- Connects one pole of a low-voltage isolator with the busbar of its phase.
- Datum: centre of the M12 terminal on the isolator's contact face; y to the rear, z up, in mm. The part bolts to the front of that face, which is 40 wide.
- Its own busbar: rear face at y = -40, from z = 195 to 255, with a hole for M12 at z = 225. The part bolts to that rear face, and a further bar is bolted on behind it.
- Another phase's busbar is in the way: rear face also at y = -40, from z = 95 to 155. Keep at least 12 mm of air.
- Neighbouring poles are 120 apart.
- Current: 500 A continuous.
- 120 a year.

A straight bar cannot join the two faces, and one that stepped forward at once would touch the other phase. So the riser goes up in the terminal's plane, and steps forward by 30 mm only between z = 140 and z = 180. The sloping part passes the other busbar's upper edge at 14 mm.

It is flat again by about z = 185, below its own busbar's edge at 195, so the whole lap makes contact.

Copper 40 x 10 mm matches the terminal's width and carries 500 / 400 = 1.25 A/mm². Across a 13.5 mm bolt hole it is 1.9 A/mm².

The holes are 225 mm apart, with 20 mm of bar beyond each. The blank is cut and drilled flat, then bent twice by 37° with a 10 mm inside radius, equal to the thickness, so the copper does not crack.

The model, in OpenSCAD:

```openscad
// Feeder riser B. The origin is in the terminal's hole, at the middle of the bar's thickness: 5 mm in front of the isolator's contact face.

$fn = 96;

BAR_T = 10;
FEEDER_BAR_W = 40;
BAR_HOLE = 13.5;  // M12 screw hole, ISO 273 medium
BAR_END = 20;
TERMINAL_Y = 510;
BUS_Y = 460;
BUS_ZS = [1880, 1980, 2080];
FEEDER_HANDLE_ZS = [1640, 885];
ISOLATOR_DROP = 55;
JAW_PITCH = 125;
JAW_TERMINAL = 45;
BEND_STEPS = 12;

function polar(r, angle, centre = [0, 0]) = centre + r * [cos(angle), sin(angle)];

function bearing(a, b) = atan2(b[1] - a[1], b[0] - a[0]);

// The arc of one face (side 1 is left of the path, -1 right) round the bend at b.
function bend(t, r, side, a, b, c) =
    let (heading = bearing(a, b),
         turn = (bearing(b, c) - heading + 540) % 360 - 180,
         way = sign(turn),
         centre = polar((r + t / 2) / cos(turn / 2), heading + turn / 2 + 90 * way, b),
         face_r = side * way > 0 ? r : r + t)
    [for (i = [0 : BEND_STEPS]) polar(face_r, heading - 90 * way + turn * i / BEND_STEPS, centre)];

function face(t, r, side, path) =
    let (n = len(path))
    [
        polar(side * t / 2, bearing(path[0], path[1]) + 90, path[0]),
        for (i = [1 : n - 2]) each bend(t, r, side, path[i - 1], path[i], path[i + 1]),
        polar(side * t / 2, bearing(path[n - 2], path[n - 1]) + 90, path[n - 1])
    ];

// The section of sheet t thick whose middle follows the path, bent at an inside radius r.
module folded(t, path, r) {
    left = face(t, r, 1, path);
    polygon(concat(face(t, r, -1, path), [for (i = [len(left) - 1 : -1 : 0]) left[i]]));
}

// The path is drawn in y, z.
module flat_bar(width, path, t = BAR_T) {
    rotate([90, 0, 90])
        linear_extrude(width, center = true)
            folded(t, path, t);
}

// From a terminal up behind the lower busbars, and forward to its own.
module riser(width, height) {
    low = TERMINAL_Y - BAR_T / 2;
    high = BUS_Y + 1.5 * BAR_T;
    difference() {
        flat_bar(width, [[0, -BAR_END], [0, height - 85], [high - low, height - 45], [high - low, height + BAR_END]]);
        for (z = [0, height])
            translate([0, 0, z])
                rotate([90, 0, 0])
                    cylinder(d = BAR_HOLE, h = 2 * (low - high + BAR_T), center = true);
    }
}

function jaw_top(handle_z) = handle_z - ISOLATOR_DROP + JAW_PITCH + JAW_TERMINAL;

phase = 1;

riser(FEEDER_BAR_W, BUS_ZS[phase] - jaw_top(FEEDER_HANDLE_ZS[0]));
```
